A transformer on four wheels stands in channel rails inside a kiosk that travels by lorry. Each wheel needs a removable stop that also holds the transformer down.

The datum is the rail's floor, at the upright plane that touches the wheel's outer side.

- The wheel is 101.6 mm in diameter and touches this plane 50.8 mm up.
- The rail is 42.8 mm wide inside. An M12 thread lies under its floor, 40 mm outward.
- The transformer's skid has its face in the same plane, with a hole centred 134.8 mm up. A separate 19.9 mm pin, set in the stop, enters it.
- Cooling fins hang 225 mm above the rail's floor. Outward, 300 mm is free.
- At 0.8 g the pin carries an estimated 3.3 kN across the rail and 2.3 kN upward.
- 600 a year.

The stop needs a foot in the rail and an upright against wheel and skid, which is an angle. A 40 mm slice of heavy S355 angle, 101.6 x 177.8 x 15.9 mm, gives both with one saw cut and two holes.

The 40 mm width drops between the rail's sides with 1.4 mm to spare on each. One bolt is then enough, because the rail keeps the stop from turning. The 13.5 mm bolt hole is 40 mm from the heel. The 20 mm hole for the pin is 134.8 mm up.

Across the rail, 3.3 kN on the pin acts 119 mm above the foot and bends the upright's 40 mm side at about 93 MPa. It also twists the foot between upright and bolt at about 160 MPa in shear, which is above S235's shear yield of about 136 MPa. The top stays 47 mm below the fins.

The foot is the weak spot: in S235 it would be about 18% over yield and take a permanent twist. The angle is therefore S355, whose shear yield is about 205 MPa, and the twist stays about 22% below that. The foot must still be tested, together with thrust along the rail, before the first transport.

CAD program (build123d, mm):

```python
"""Wheel stop. It chocks a wheel, and its pin holds the skid down. With the two at the doors unbolted, the rails are clear for the transformer to roll out."""

from build123d import *

INCH = 25.4
CLEAR = {5: 5.5, 6: 6.6, 8: 9, 10: 11, 12: 13.5, 16: 17.5, 20: 21}
WHEEL_D = 4 * INCH
FORK_H = 64
STOP_ANGLE, STOP_W, STOP_BOLT, STOP_PIN_HOLE = (4 * INCH, 7 * INCH, 0.625 * INCH), 40, 40, 20  # the angle: foot, height, wall
SKID_PIN_RISE = 20  # over the skid's underside
SKID_PIN_Z = WHEEL_D / 2 + FORK_H + SKID_PIN_RISE  # over the rail
HANGING = (Align.CENTER, Align.CENTER, Align.MAX)


def outline(points, radius=0):
    """A polygon that faces +z, its corners rounded if a radius is given."""
    clockwise = sum(a[0] * b[1] - b[0] * a[1] for a, b in zip(points, [*points[1:], points[0]])) < 0
    with BuildSketch() as sketch:
        Polygon(*(points[::-1] if clockwise else points), align=None)
        if radius:
            fillet(sketch.vertices(), radius)
    return sketch.sketch


def angle(leg, wall, height=None):
    """An angle with its heel at the origin; its legs are equal unless a height is given."""
    return outline([(0, 0), (leg, 0), (leg, wall), (wall, wall), (wall, height or leg), (0, height or leg)])


def holes(d, points, plane=Plane.XY, depth=None):
    """Holes at points of a plane: through, or so deep under it."""
    with Locations(*[plane * Pos(*point) for point in points]):
        if depth:
            Cylinder(d / 2, depth, align=HANGING, mode=Mode.SUBTRACT)
        else:
            Hole(d / 2)


foot, height, wall = STOP_ANGLE
with BuildPart() as stop:
    extrude(Plane.YZ * angle(foot, wall, height), STOP_W / 2, both=True)  # steel S355: in S235 the foot would yield
    holes(CLEAR[12], [(0, STOP_BOLT)])
    holes(STOP_PIN_HOLE, [(0, SKID_PIN_Z)], Plane.XZ)

result = stop.part
```
